Two battery packs of 9.4 kg, each 96 x 280 x 178 mm, lie side by side in a drone's nose, and this tray has to carry their front ends past the edge of the floor. Measured aft from the front rotor axes, the packs reach from 140 to 420 mm and the floor starts at 266 mm, where a frame leaves a passage 202 mm wide; stops of 150 x 12 mm stand across both ends of the packs, and at 128 mm the skin closes in to about 89 mm from the centreline at the tray's underside. It must hold the packs at 3.8 g, the floor below has an opening of 110 x 80 mm centred at 345 mm, and we build 30 aircraft a year.

About 126 mm of the packs' length overhangs the floor. At 3.8 g both packs weigh 701 N, so the overhanging share is 316 N at a mean arm of 63 mm, or 20 N m. A 192 x 6 mm plywood section has 1,152 mm³, which gives 17 MPa. That is modest for plywood, so a flat laser-cut panel bonded to the floor is enough and no ribs are needed under it.

The width equals the two packs, 192 mm, and passes the frame with 5 mm a side. Square front corners would stand 96 mm out and strike the skin, so the last 60 mm taper to 78 mm from the centreline. That still leaves 3 mm beyond each end of the front stop.

The tray runs 12 mm past the packs at both ends to seat the stops. A 110 x 80 mm window repeats the floor's opening.

The model, in CadQuery:

```python
"""Battery tray. Carries the lift packs through the front frame into the nose."""

import cadquery as cq

PLY = 6
BATTERY = (96, 280, 178)
BATTERY_Y = 280
BATTEN = (150, 12)

BATTERY_HALF, BATTERY_ENDS = BATTERY[0], [BATTERY_Y + way * (BATTERY[1] / 2 + 0.1) for way in (-1, 1)]

start, end = BATTERY_ENDS[0] - BATTEN[1], BATTERY_ENDS[1] + BATTEN[1]
side = [(BATTEN[0] / 2 + 3, start), (BATTERY_HALF, start + 60), (BATTERY_HALF, end)]

window = (
    cq.Workplane("XY")
    .center(0, 345)
    .rect(110, 80)
    .extrude(PLY, both=True)
    .edges("|Z")
    .fillet(20)
)

result = (
    cq.Workplane("XY")
    .polyline(side + [(-x, y) for x, y in reversed(side)])
    .close()
    .extrude(PLY / 2, both=True)
    .cut(window)
)
```
